A flexible rod runs along the back of each finger of a therapy glove, through a row of soft silicone loops. Each loop needs a liner, so that the rod slides.

- The loop is 3 mm thick, with a round eye of 5.5 mm. It is soft enough to stretch over the liner.
- Loops follow each other at 6.8 mm.
- The rod has a nylon jacket of 2.5 mm. A ball of 3.5 mm at its end must pass through at assembly.
- In a fist the rod turns by up to 65° at one loop, under 66 N of thrust.
- The liner must stay in the loop without adhesive, and be replaceable.
- One glove has 33 of them, so 9,900 are needed a year.

At 9,900 a year a small mould is worth its price, and acetal runs well against nylon.

The eyelet buttons into its loop. Its waist fills the 5.5 mm eye, and flanges of 8 mm, each 1 mm thick, hold 1.25 mm of silicone all round. The whole is 5 mm long, which leaves 1.8 mm to the next one on a straight strip. The flanges' outer edges are rounded by 0.6 mm, to help them through the stretched eye.

A bore of 3.7 mm lets the 3.5 mm ball pass and leaves 0.9 mm of wall at the waist. Both ends flare to 4.7 mm, so that the turning rod doesn't ride on a sharp edge. The side force is 2 x 66 x sin 32.5° = 71 N; on the 3 mm of straight bore and the rod's width that is 9.5 MPa.

The mould parts on a plane through the axis, and two pins meet in the middle of the bore.

CAD program (build123d, mm):

```python
"""Eyelet."""

from build123d import *

LOOP_T = 3
EYELET_D = 8
EYELET_L = 5
EYELET_WAIST_D = 5.5
EYELET_BORE = 3.7  # lets the rod end pass
EYELET_FLARE = 0.5

with BuildPart() as part:
    with BuildSketch(Plane.XZ) as section:
        bore, waist, rim, half = EYELET_BORE / 2, EYELET_WAIST_D / 2, EYELET_D / 2, EYELET_L / 2
        upper = [(waist, LOOP_T / 2), (rim, LOOP_T / 2), (rim, half), (bore + EYELET_FLARE, half), (bore, half - 2 * EYELET_FLARE)]
        Polygon(*upper, *[(r, -z) for r, z in reversed(upper)], align=None)
        fillet([v for v in section.vertices() if v.X > rim - 0.01 and abs(v.Y) > half - 0.01], 0.6)
    revolve(axis=Axis.Z)

result = part.part
```
